At the end of a drone's 22 mm boom, one part carries the fin, the tailplane and the elevator's servo. From the boom's end, aft is positive, with heights from its axis. A 4 mm upright hole crosses the boom at −63. The fin's foot, 20 mm thick, lies at height 34 from −95 to 181; its two 8 mm rods reach 22 mm down at 40 and 127, and its lead passes at 13. The tailplane, 20 mm thick, has its nose at 115 and its top at height 8, with M4 screws from below at 188 and 238. The servo lies flat, 10 mm thick, with its underside at height 23 and its lugs 4 mm higher; their screws are at 191 and 229, 10 mm right of centre. A 14 mm plug and spare leads need room behind the boom. At 4 g the tailplane pushes down with 47 N. The tail must come off for transport; 40 a year.

Three units meet here at different heights, with leads between them, so I print one hollow body in PA12 powder. Separate brackets would each need aligning.

A 22.2 mm socket holds the last 95 mm of the boom. One M4 screw passes through mount and boom into a threaded insert, so the tail comes off with one screw and always returns square.

Behind the boom the body is a box with 2 mm walls, and the plug and folded leads lie inside. Over the tailplane only 15 mm of height remains. The bending there is 47 N × 98 mm = 4.6 N·m, about 5 MPa in a box 38 mm wide, even without counting the fin's foot above it.

The saddle is shaped to the tailplane's nose and top, and two columns with inserts take its screws. Two deep sockets hold the fin's rods. The servo rests on the flat top, with its lugs on posts with 1.7 mm pilot holes. Holes of 10 mm and 6 mm width lead the wires out to the two servos.

CAD program (FreeCAD, mm):

```python
"""Tail mount: a socket for the boom, the foot of the fin and a closed saddle for the tailplane.

x runs aft, with the boom's end at x = 1425; y points right, and z up from the boom's axis.
"""

import FreeCAD as App
import Part
from FreeCAD import Vector
from math import pi, sqrt

LEFT, RIGHT = -1, 1
SIDES = (LEFT, RIGHT)
GLUE = 0.1  # bond line
TUBE_D = 22
TUBE_BORE = 19
TUBE_END = 1425
CORNER = 6.5
TAIL_THICK = 20
TAIL_EDGE = 2
FIN_X = 1330
FIN_Z = 34
FIN_NOSE = 50
FIN_NOTCH = (276, 18)
RUDDER_X = 1585
FIN_END = 1667
FIN_RODS = (135, 222)
FIN_ROD_D = 8
FIN_ROD = (22, 108)
FIN_LEAD_X = 108
STAB_X = 1540
STAB_Z = -2
STAB_NOSE = 45
TAIL_END = 1830
ELEVATOR_HORN = -11
STAB_SCREWS = (1613, 1663)
TAIL_MOUNT = [(1330, 36, -17, 19, 17), (1400, 36, -17, 19, 17), (1470, 37, -17, 20, 16), (1540, 38, -14, 23, 11), (1610, 40, -4, 23, 5), (1682, 34, 0, 23, 5)]  # x, width, bottom, top, corner
MOUNT_WALL, TAIL_PIN_X, STUB_SEAM_X = 2, 1362, 1432
PLUG_WAY = 10
SERVO = (30, 35, 10)
SERVO_LUGS = (-27, 11)
SERVO_LUG_Y = -21
ELEVATOR_SERVO_X = 1643
CLEAR = {2: 2.4, 2.2: 2.6, 2.5: 2.9, 3: 3.4, 4: 4.5}
PILOT_HOLE = 1.7
INSERT = (5, 6)
PLATFORM_Z = TAIL_MOUNT[-1][3]


def tail_section(z, x0, nose, hinge, end):
    """An elliptic nose, flat sides to the hinge line and a wedge behind it."""
    half, curves = TAIL_THICK / 2, []
    for way in (1, -1):
        poles = [Vector(x0, 0, z), Vector(x0, way * half, z), Vector(x0 + nose, way * half, z)]
        curve = Part.BezierCurve()
        curve.setPoles(poles[::way])
        curve.setWeight(2, sqrt(0.5))
        curves.append(curve.toShape())
    sides = Part.makePolygon([
        Vector(x0 + nose, half, z),
        Vector(hinge, half, z),
        Vector(end, TAIL_EDGE / 2, z),
        Vector(end, -TAIL_EDGE / 2, z),
        Vector(hinge, -half, z),
        Vector(x0 + nose, -half, z),
    ])
    return Part.Wire([curves[0]] + sides.Edges + [curves[1]])


def rod(a, b, d):
    """A plain cylinder from a to b."""
    a, b = Vector(a), Vector(b)
    return Part.makeCylinder(d / 2, (b - a).Length, a, b - a)


def brick(x, y, z):
    """A plain block between the limits given for each axis."""
    return Part.makeBox(x[1] - x[0], y[1] - y[0], z[1] - z[0], Vector(x[0], y[0], z[0]))


def oblong(x, y, radius=CORNER):
    """A rectangular outline, with the corners that a cutter leaves."""
    centres = [
        (x[1] - radius, y[0] + radius),
        (x[1] - radius, y[1] - radius),
        (x[0] + radius, y[1] - radius),
        (x[0] + radius, y[0] + radius),
    ]
    arcs = []
    for i, (cx, cy) in enumerate(centres):
        circle = Part.Circle(Vector(cx, cy, 0), Vector(0, 0, 1), radius)
        arcs.append(Part.Arc(circle, (i - 1) * pi / 2, i * pi / 2))
    edges = []
    for i, arc in enumerate(arcs):
        edges.append(Part.makeLine(arcs[i - 1].EndPoint, arc.StartPoint))
        edges.append(arc.toShape())
    return Part.Wire(edges)


def sunk(outline, z0, z1):
    """What a pocket of that outline takes away between two heights."""
    return Part.Face(outline).translated(Vector(0, 0, z0)).extrude(Vector(0, 0, z1 - z0))


def lofted(rows, wall=0):
    """A body along x through rows of x, width, bottom, top and corner radius."""
    upright = App.Rotation(Vector(1, 1, 1), 120)  # x to y, y to z
    sections = []
    for x, width, z0, z1, corner in rows:
        half = width / 2 - wall
        section = oblong((-half, half), (z0 + wall, z1 - wall), corner - wall)
        section.Placement = App.Placement(Vector(x, 0, 0), upright)
        sections.append(section)
    return Part.makeLoft(sections, True, False)


ELEVATOR_SERVO = Vector(ELEVATOR_SERVO_X, ELEVATOR_HORN, PLATFORM_Z + SERVO[2] / 2)
STAB_TOP, TAIL_PIN_SEAT, TAIL_SCREW = STAB_Z + TAIL_THICK / 2, -14, 45


def tailplane_room(play=0):
    """What the tailplane takes out of the tail mount."""
    front = STAB_X - 0.3 - play
    y = -30
    tip = Vector(front, y, STAB_Z)
    shoulder = Vector(STAB_X + STAB_NOSE, y, STAB_TOP + play)
    ellipse = Part.Ellipse(tip, shoulder, Vector(STAB_X + STAB_NOSE, y, STAB_Z))
    nose = Part.Arc(ellipse, 0, pi / 2).toShape()
    sides = Part.makePolygon([
        shoulder,
        Vector(TAIL_END, y, STAB_TOP + play),
        Vector(TAIL_END, y, -30),
        Vector(front, y, -30),
        tip,
    ])
    return Part.Face(Part.Wire([nose] + sides.Edges)).extrude(Vector(0, 60, 0))


foot = Part.Face(tail_section(FIN_Z, FIN_X, FIN_NOSE, RUDDER_X, FIN_END)).extrude(Vector(0, 0, TUBE_D / 2 - FIN_Z))
foot = foot.common(brick((FIN_X + 2, FIN_X + FIN_NOTCH[0]), (-30, 30), (0, FIN_Z + 10)))
mount = lofted(TAIL_MOUNT).fuse(foot).removeSplitter()

cavity = lofted(TAIL_MOUNT, MOUNT_WALL).common(brick((TUBE_END + MOUNT_WALL, TAIL_MOUNT[-1][0] - MOUNT_WALL), (-30, 30), (-30, 30)))
mount = mount.cut(cavity.cut(tailplane_room(MOUNT_WALL)))
mount = mount.cut(sunk(oblong((FIN_X + FIN_NOSE, RUDDER_X), (-8, 8)), TUBE_D / 2 + 2.5, FIN_Z - MOUNT_WALL)).removeSplitter()

lugs = [ELEVATOR_SERVO + Vector(x, -SERVO_LUG_Y, -1) for x in SERVO_LUGS]
posts = [rod((FIN_X + x, 0, FIN_Z - FIN_ROD[0] - 2), (FIN_X + x, 0, FIN_Z - 1), FIN_ROD_D + 4) for x in FIN_RODS]
posts += [rod((x, 0, STAB_TOP - 1), (x, 0, PLATFORM_Z - 1), 11) for x in STAB_SCREWS]
posts += [rod(p - Vector(0, 0, 8), p, 6) for p in lugs]
mount = mount.fuse(posts).removeSplitter()

mount = mount.cut(tailplane_room())
mount = mount.cut([
    rod((FIN_X - 1, 0, 0), (TUBE_END, 0, 0), TUBE_D + 2 * GLUE),
    rod((TUBE_END - 1, 0, 0), (TUBE_END + 5, 0, 0), TUBE_BORE),
]).removeSplitter()
mouth = [
    e for e in mount.Edges
    if abs(e.CenterOfMass.x - FIN_X) < 0.01
    and isinstance(e.Curve, Part.Circle)
    and abs(e.Curve.Radius - TUBE_D / 2 - GLUE) < 0.01
]
mount = mount.makeChamfer(0.8, mouth)

holes = [rod((FIN_X + x, 0, FIN_Z - FIN_ROD[0]), (FIN_X + x, 0, FIN_Z), FIN_ROD_D + GLUE) for x in FIN_RODS]
holes += [rod((x, 0, STAB_TOP), (x, 0, STAB_TOP + 10), INSERT[0]) for x in STAB_SCREWS]
holes += [rod(p - Vector(0, 0, 6), p, PILOT_HOLE) for p in lugs]
mount = mount.cut(holes)
mount = mount.cut([
    rod((TAIL_PIN_X, 0, z0), (TAIL_PIN_X, 0, z1), d)
    for z0, z1, d in (
        (-20, TAIL_PIN_SEAT, 8),
        (-20, FIN_Z, CLEAR[4]),
        (TAIL_PIN_SEAT + TAIL_SCREW - INSERT[1], FIN_Z, INSERT[0]),
    )
])
mount = mount.cut([
    rod((FIN_X + FIN_LEAD_X, 0, FIN_Z - 5), (FIN_X + FIN_LEAD_X, 0, FIN_Z), PLUG_WAY),
    sunk(oblong((1556, 1582), (11, 17), 2.5), STAB_TOP + 8, PLATFORM_Z + 2),
])
mount = mount.cut([brick((STUB_SEAM_X, STUB_SEAM_X + 1), sorted((side * 9.5, side * 11)), (19, FIN_Z)) for side in SIDES])

result = mount.removeSplitter()
Part.show(result)
```
